- Back of an RF generator's case: holds sockets and fan, and lets the air out.
- Datum: middle of the case's front bottom edge; x right seen from the front, y back, z up, mm.
- Outer face y 260. Tray 356.96 wide inside, floor z 1.52; cover's underside z 103.48. M3 screws at y 248: sides z 14/86, floor and cover x 0/±166.5.
- Partition inside it: M3 at x −7, z 15/90.
- Mains inlet 28 × 31.5 at (−136, 76), M3 fixings 40 apart; N jack, 15 mm body, at (141, 70), M3 on an 18.3 square; M12 socket (−110, 46); M4 earths (141, 30), (−166, 56).
- Fan at (−56, 48) blows in: 76 bore, 32 hub, 5 mm screws on a 71.5 square.
- Air leaves right of the partition and behind the supply, x −174 to −112.
- Room air; IP20; 0.1 ohm to earth; 300 a year.

Air that the fan drives in must leave through this same panel, without openings that a finger could enter. Its vents are therefore many narrow slots, 23 × 3.5 mm, with 1.7 mm bars between them.

- **Vent area:** the 53 slots right of the partition open 53 × 78 = 4,130 mm². The fan's open ring is π/4 × (76² − 32²) = 3,730 mm², so the outlet is no tighter than the inlet. Eight more slots vent the supply.
- **Form:** 1.52 mm galvanised steel, laser cut and bent into a pan with 20 mm flanges. Ten pressed M3 nuts in them take the tray and cover screws from outside.
- **Fan:** a full 76 mm hole, so the sheet covers none of the bore. A separate guard closes it.
- **Sockets:** the inlet has 0.25 mm of play all round and pressed nuts for its screws. Two 4 mm holes take pressed earth studs.
- **Bends:** holes in the face stay at least 5 mm away.
- **Finish:** grey powder, masked at seams and earth faces.

CAD program (build123d, mm):

```python
"""Rear panel."""

from build123d import *

DEPTH = 260
HEIGHT = 105
CASE_W = 360
PANEL_T, SHEET = 3.04, 1.52  # stock gauges
SCREW_X, MIDDLE_SCREW_X, SCREW_Z = 166.5, -7, (15, 90)
SIDE_SCREW_Z, SCREW_INSET = (14, 86), 12
FLANGE = 20
CORNER = 4
VENT, VENT_PITCH = (23, 3.5), (5.2, 26)  # a 4 mm pin does not pass
REAR_VENTS = [((49, 52.5), 15, 3), ((108.8, 26.5), 8, 1), ((-144, 25), 8, 1)]
CLEAR_M3 = 3.4
CLINCH_M3 = 4.2
TUNE_X = 141
FAN_AT = (-56, 48)
FAN_HOLES = 71.5
FAN_BORE = 76
FAN_CLEAR = 5.3
INLET_AT = (-136, 76)
INLET = (28, 31.5, 45)
INLET_HOLES = 40
EARTH_STUD = (-166, 56)
BOND_STUD = (TUNE_X, 30)
JACK_Z = 70
JACK_HOLES = 18.3
JACK_BORE = 16
REMOTE_AT = (-110, 46)
REMOTE_THREAD = 12
CUT, FLIP = Mode.SUBTRACT, Rot(180, 0, 0)


def to_side(side, x, y, z):
    return Plane((x, y, z), x_dir=(0, side, 0), z_dir=(side, 0, 0)).location


def under(x, y):
    return Pos(x, y, 0) * FLIP


def behind(place, distance):
    return place * Pos(0, 0, -distance)


def corners(centre, pitch):
    return [(centre[0] + i * pitch[0] / 2, centre[1] + j * pitch[1] / 2) for i in (-1, 1) for j in (-1, 1)]


END_Y = (PANEL_T + SCREW_INSET, DEPTH - SCREW_INSET)
MIDDLE_SCREWS = [(MIDDLE_SCREW_X, z) for z in SCREW_Z]
SIDE_SCREWS = [to_side(s, s * CASE_W / 2, y, z) for s in (-1, 1) for y in END_Y for z in SIDE_SCREW_Z]
COVER_SCREWS = [Pos(x, y, HEIGHT) for y in END_Y for x in (-SCREW_X, 0, SCREW_X)]
END_SCREWS = [under(x, y) for y in END_Y for x in (-SCREW_X, 0, SCREW_X)]
FAN_SCREWS = corners(FAN_AT, (FAN_HOLES, FAN_HOLES))
JACK_SCREWS = corners((TUNE_X, JACK_Z), (JACK_HOLES, JACK_HOLES))
INLET_SCREWS = [(INLET_AT[0] + s * INLET_HOLES / 2, INLET_AT[1]) for s in (-1, 1)]
FLANGE_NUTS = {face: [behind(p, 2 * SHEET) * FLIP for p in SIDE_SCREWS + COVER_SCREWS + END_SCREWS if abs(p.position.Y - face) < FLANGE]
               for face in (PANEL_T, DEPTH)}


def folded(plane, path, width, t=SHEET, radius=None):
    """A bent strip along its middle line, half its width to each side of the plane."""
    with BuildPart() as strip:
        with BuildSketch(plane):
            with BuildLine():
                FilletPolyline(*path, radius=(radius or t) + t / 2)
            trace(line_width=t)
        extrude(amount=width / 2, both=True)
    return strip.part


def end_pan(face, inward):
    x, y, tip = CASE_W / 2 - 1.5 * SHEET, face + inward * SHEET / 2, face + inward * FLANGE
    low, high = 1.5 * SHEET, HEIGHT - 1.5 * SHEET
    with BuildPart() as pan:
        add(folded(Plane.XY.offset(HEIGHT / 2), [(-x, tip), (-x, y), (x, y), (x, tip)], HEIGHT - 2 * (SHEET + CORNER)))
        add(folded(Plane.YZ, [(tip, low), (y, low), (y, high), (tip, high)], CASE_W - 2 * (SHEET + CORNER)))
        with Locations(*FLANGE_NUTS[face]):
            Hole(CLINCH_M3 / 2, SHEET)
    return pan.part


with BuildPart() as panel:
    add(end_pan(DEPTH, -1))
    with BuildSketch(Plane.XZ.offset(-DEPTH)):
        for places, d in (([FAN_AT], FAN_BORE), (FAN_SCREWS, FAN_CLEAR), (MIDDLE_SCREWS + JACK_SCREWS, CLEAR_M3), ([(TUNE_X, JACK_Z)], JACK_BORE),
                          (INLET_SCREWS, CLINCH_M3), ([EARTH_STUD, BOND_STUD], 4), ([REMOTE_AT], REMOTE_THREAD + 0.3)):
            with Locations(*places):
                Circle(d / 2)
        with Locations(INLET_AT):
            RectangleRounded(INLET[0] + 0.5, INLET[1] + 0.5, 1)
        for place, columns, rows in REAR_VENTS:
            with Locations(place), GridLocations(*VENT_PITCH, columns, rows):
                SlotOverall(*VENT, rotation=90)
    extrude(amount=SHEET, mode=CUT)

result = panel.part
```
